Between a robot joint's housing and its output flange lies a 5.5 mm gap that must be closed in use and opened for a spanner 3.5 mm thick. The aluminium housing, 76 mm outside, has a 72.7 mm bore, 6.2 mm deep from its mouth, into which the closing part can retreat. The flange, also aluminium, is 75.4 mm in diameter, turns at up to 180°/s and has screw heads out to 35 mm radius. A rubber band of 71.7 mm bore, stretched round the part, presses it on the flange with about 10 N. No lubricant is allowed outside, and the joint may warm by 40 °C. Three of the four in each arm rub; the fourth closes a like gap that does not turn. 16,000 a year.

It rubs dry on aluminium, so I choose PTFE and turn it. The pressure is only about 10 N/470 mm² = 0.02 MPa, at 0.11 m/s.

The section is an L. A barrel 7 mm long bridges the 5.5 mm gap and laps 1.5 mm into the housing. A collar 1 mm thick and 76 mm across runs on the flange and carries the rubber band. Pushed back, the collar stops at the housing's mouth with the barrel 6 mm deep in its 6.2 mm recess. That leaves 4.5 mm for the spanner.

The barrel is 72.3 mm outside. PTFE grows about 0.35 mm on this diameter in 40 °C, and the aluminium bore 0.07 mm, so the 0.4 mm of play is not used up. The wall is 0.8 mm, which leaves the bore at 70.7 mm, just clear of the screw heads. A 0.5 mm chamfer on the collar gives a fingernail a hold.

The model, in CadQuery:

```python
"""Small slide ring."""

import cadquery as cq

LEAD = 0.5  # lead-in chamfers
EDGE = 0.3  # broken edges
SLIDE_T, SLIDE_LAP, SLIDE_PLAY = 0.8, 1.5, 0.4  # the play takes up the PTFE's growth when warm
SLIDE_COLLAR_T = 1

body_d = 76
slide_bore = 72.7
spanner_lane = 4.5  # for a standard open spanner, 5.5 across flats and 3.5 thick; the flat ring is as wide

spanner_gap = spanner_lane + SLIDE_COLLAR_T
slide_d = slide_bore - SLIDE_PLAY
slide_l = spanner_gap + SLIDE_LAP

result = (
    cq.Workplane("XY")
    .circle(body_d / 2)
    .extrude(SLIDE_COLLAR_T)
    .faces(">Z")
    .edges()
    .chamfer(LEAD)
    .faces(">Z")
    .workplane()
    .circle(slide_d / 2)
    .extrude(slide_l - SLIDE_COLLAR_T)
    .faces(">Z")
    .edges()
    .chamfer(EDGE)
    .faces(">Z")
    .workplane()
    .hole(slide_d - 2 * SLIDE_T)
)
```
